Background: a spray filter hangs at the front of a quad, next to a horizontal steel bumper tube 22 mm in diameter. It needs something to hang from.

- The filter's axis is upright and lies 52 mm ahead of the tube's axis. Its flat top, 56 mm across, is level with the top of the tube.
- Two M6 threads in that top, 14 mm deep, lie 40 mm apart on a line parallel to the tube.
- Filter, liquid and hose ends weigh 1 kg together. Reckon with 3 g bumps, and with a hand twisting the bowl off for cleaning.
- An upright tube passes 34 mm to the right of the filter's axis.
- There are 45 mm free above.
- Spray chemicals drip on it.
- 50 pieces a year.

The filter's top and the tube's top are level, so a flat plate reaches both and needs no bend. I cut it by laser from 3 mm S235 and weld it to the tube.

It is 62 × 72 mm. The width covers the filter's 56 mm top and leaves 3 mm to the upright. Behind, the plate runs 8 mm past the tube's middle, so it lies across the crown and can be welded along both sides. Ahead it ends 12 mm beyond the bolts.

Two 6.6 mm holes, 40 mm apart, take M6 bolts from above, where there is room for a spanner. In a 3 g bump the filter pulls with 29 N at 52 mm. Over a section modulus of 62 × 3² / 6 = 93 mm³ that is 16 MPa. The hand loads it harder. Its twist lies in the plate's own plane, where 62 mm of width resist it, but a hand also pulls. With 100 N at the bowl, 130 mm below the plate, it bends the plate by 13 N m, which is 140 MPa over the full width. Across the two bolt holes only 49 mm of width are left, or 73 mm³, and there a forward pull can reach 178 MPa. S235 yields at 235 MPa, so the plate holds. The front corners are rounded to 6 mm, because hands work there. It is coated with the bumper.

The model, in FreeCAD:

```python
"""Filter tab."""

import FreeCAD as App
import Part
from FreeCAD import Vector

CLEAR = {5: 5.5, 6: 6.6, 8: 9, 10: 11, 12: 13}  # clearance holes, ISO 273 medium, but fine for M12
BUMPER_Y = -440
BRACKET_T = 3
FILTER_AT = (-105, -492)
FILTER_PITCH = 40


def upright_edges(shape, y):
    """The plate's vertical corner edges at y."""
    return [
        e for e in shape.Edges
        if abs(e.CenterOfMass.y - y) < 0.01 and abs(e.CenterOfMass.z - BRACKET_T / 2) < 0.01
    ]


reach = BUMPER_Y - FILTER_AT[1] + 8
tab = Part.makeBox(62, reach + 12, BRACKET_T, Vector(-31, -12, 0))
tab = tab.makeFillet(6, upright_edges(tab, -12))
tab = tab.makeFillet(2, upright_edges(tab, reach))

for s in (1, -1):
    tab = tab.cut(Part.makeCylinder(CLEAR[6] / 2, BRACKET_T + 2, Vector(s * FILTER_PITCH / 2, 0, -1)))

result = tab
Part.show(result)
```
